- Spins inside a siren's drum: draws air in at the front, throws it outward, and opens and closes the drum's ports.
- All z from the drum's front face, along the shaft axis, rising backward.
- Drum bore: 99 mm at z 5.5, widening evenly to 101 mm at z 50.5. Two rows of eight ports at 45° pitch, each 20° wide, z 10 to 21 and z 30 to 42. Radial gap wanted: 0.3 to 0.6 mm.
- Inlet: 67 mm across; the drum's front wall ends at z 5.
- Shaft: 8 mm, with a 2 x 2 x 6 mm key centred at z 36.5 and 0.8 mm proud. An 18 mm washer clamps at z 30, against an 11.5 mm spacer at z 40.
- Behind: a fixed bearing boss, 28 mm across at z 40.5 and 29 mm at z 51, where a flat wall begins.
- Speed 4,200 rpm, clockwise seen from behind; torque up to 0.29 Nm.
- Yearly need: 10,000.

Eight vanes on a back disc suit a die casting in aluminium A380 that is open to the front, so the die needs no slides. Vanes and shoes have 1.3° of draft; the vanes thin from 3.4 mm at the disc to 1.5 mm in front.

Each vane ends in a shoe that closes about 23° of the rim, enough to cover a 20° port. At its thin front edge the shoe is 1.5 mm thick and overhangs by about 17.5 mm; at 4,200 rpm it bends with only some 16 MPa.

The disc is 2.5 mm thick and domes forward over the bearing boss, with at least 2 mm of clearance. So the hub sits well inside the rotor, close to the bearing.

Bore, back and most of the rim are turned in one chucking, which keeps the 0.5 mm gap even. Shallow cuts in the disc's back, behind the vanes, balance it.

The part in CadQuery (millimetres):

```python
"""Rotor."""

from math import cos, radians, sin, tan
import cadquery as cq

WALL = 2.5
STOCK = 0.4
DRUM_D = 118
SEAT_D = 112
INLET_D = 67
STATOR_END = 50.5
BORE_D = 101
BORE_TAPER = 1.3
PORTS = 8
GAP, ROTOR_AT, ROTOR_END, VANE_T, SHOE_T, SHOE_ANGLE = 0.5, 6.5, 50, 3.4, 1.5, 23
HUB_D, HUB_AT, HUB_END, VANE_ANGLE = 15, 30, 40, 10
BALANCE_R, BALANCE_D, BALANCE_MOST = 43, 8, 1.5  # balancing cuts in the disc's back, and their greatest depth
SHAFT_D = 8
KEY_W = 2
KEY_L = 6
KEY_AT = 36.5
KEYWAY_R = 5


def polar(r, angle):
    return r * cos(radians(angle)), r * sin(radians(angle))


def lean(length, angle):
    return length * tan(radians(angle))


def bore_r(depth):
    return BORE_D / 2 - lean(STATOR_END - depth, BORE_TAPER)


def round_bar(d, z0, z1, draft=0):
    """A boss, shank or hole of diameter d at z0, which narrows by its draft toward z1."""
    if not draft:
        return cq.Workplane("XY", origin=(0, 0, z0)).circle(d / 2).extrude(z1 - z0)
    height = abs(z1 - z0)
    direction = cq.Vector(0, 0, 1 if z1 > z0 else -1)
    return cq.Workplane(
        obj=cq.Solid.makeCone(d / 2, d / 2 - lean(height, draft), height, cq.Vector(0, 0, z0), direction)
    )


def profile(*corners):
    """A sketch through corners (x, y), or (x, y, radius) where they are rounded."""
    sketch = cq.Sketch().polygon([c[:2] for c in corners + corners[:1]])
    for x, y, radius in (c for c in corners if len(c) == 3):
        sketch = sketch.reset().vertices(cq.selectors.NearestToPointSelector((x, y, 0))).fillet(radius)
    return sketch.reset()


def turned(*corners):
    """A profile of corners (r, z), revolved about Z."""
    return cq.Workplane("XZ").placeSketch(profile(*corners)).revolve(360, (0, 0, 0), (0, 1, 0))


def rotor_casting():
    """A disc, domed over the bearing boss, with radial vanes that each end in a trailing shoe."""
    disc, dome, inner = ROTOR_END - WALL, HUB_END - 4, bore_r(ROTOR_AT) - GAP - SHOE_T
    nose, back = HUB_AT - STOCK, ROTOR_END + STOCK

    root = (0, 0, disc + 1)
    shoe = (
        cq.Workplane("XY", origin=root)
        .polyline([(20, -VANE_T / 2), (DRUM_D, -VANE_T / 2), polar(DRUM_D, SHOE_ANGLE), polar(20, SHOE_ANGLE)])
        .close()
        .extrude(ROTOR_AT - disc - 1, taper=BORE_TAPER)
        .cut(round_bar(2 * inner, ROTOR_AT, ROTOR_END, BORE_TAPER))
    )
    vane = (
        cq.Workplane("XY", origin=root)
        .moveTo(DRUM_D / 2, 0)
        .rect(DRUM_D, VANE_T)
        .extrude(ROTOR_AT - disc - 1, taper=BORE_TAPER)
    )
    envelope = turned(
        (HUB_D / 2 + 2, dome + 1), (INLET_D / 2, ROTOR_AT), (SEAT_D / 2, ROTOR_AT), (SEAT_D / 2, disc + 1),
        (18, disc + 1), (17, dome + 2),
    ).rotate((0, 0, 0), (0, 0, 1), 180)
    blade = (
        shoe.union(vane)
        .intersect(envelope)
        .edges(cq.selectors.NearestToPointSelector((inner - 0.5, VANE_T / 2, disc / 2)))
        .fillet(1.5)
    )
    blades = [
        blade.val().rotate(cq.Vector(0, 0, 0), cq.Vector(0, 0, 1), VANE_ANGLE + i * 360 / PORTS)
        for i in range(PORTS)
    ]
    blades = cq.Workplane(obj=cq.Compound.makeCompound(blades))

    plate = turned(
        (3.3, nose), (HUB_D / 2, nose), (HUB_D / 2 + 0.3, dome, 0.8), (18.5, dome, 3.5), (19.3, disc, 1.5),
        (DRUM_D / 2, disc), (DRUM_D / 2, back), (17, back, 2), (16.2, dome + WALL, 1.2),
        (7.3, dome + WALL, 0.8), (7, HUB_END + STOCK), (3.7, HUB_END + STOCK),
    )

    def at_root(edge):
        """Whether an edge lies where a blade meets the disc."""
        middle = cq.Vertex.makeVertex(*edge.positionAt(0.5).toTuple())
        return middle.distance(plate.val()) < 1e-3 and middle.distance(blades.val()) < 1e-3

    return (
        plate.union(blades)
        .edges()
        .filter(at_root)
        .fillet(0.8)
        .intersect(round_bar(2 * (bore_r(back) - GAP + STOCK), back, 0, BORE_TAPER))
    )


result = (
    rotor_casting()
    .intersect(round_bar(2 * (bore_r(ROTOR_END) - GAP), ROTOR_END, 0, BORE_TAPER))
    .cut(round_bar(HUB_D, HUB_END, ROTOR_END))
    .cut(round_bar(HUB_D + 1, ROTOR_AT, HUB_AT))
    .cut(round_bar(SHAFT_D, HUB_AT, HUB_END))
)

# keyway
result = result.cut(cq.Workplane("XY", origin=(KEYWAY_R / 2, 0, KEY_AT)).box(KEYWAY_R, KEY_W, 3 * KEY_L))

# each is as deep as the balancer asks; here all at half
result = result.cut(
    cq.Workplane("XY", origin=(0, 0, ROTOR_END))
    .polarArray(BALANCE_R, VANE_ANGLE, 360, PORTS)
    .circle(BALANCE_D / 2)
    .extrude(-BALANCE_MOST / 2)
)
```
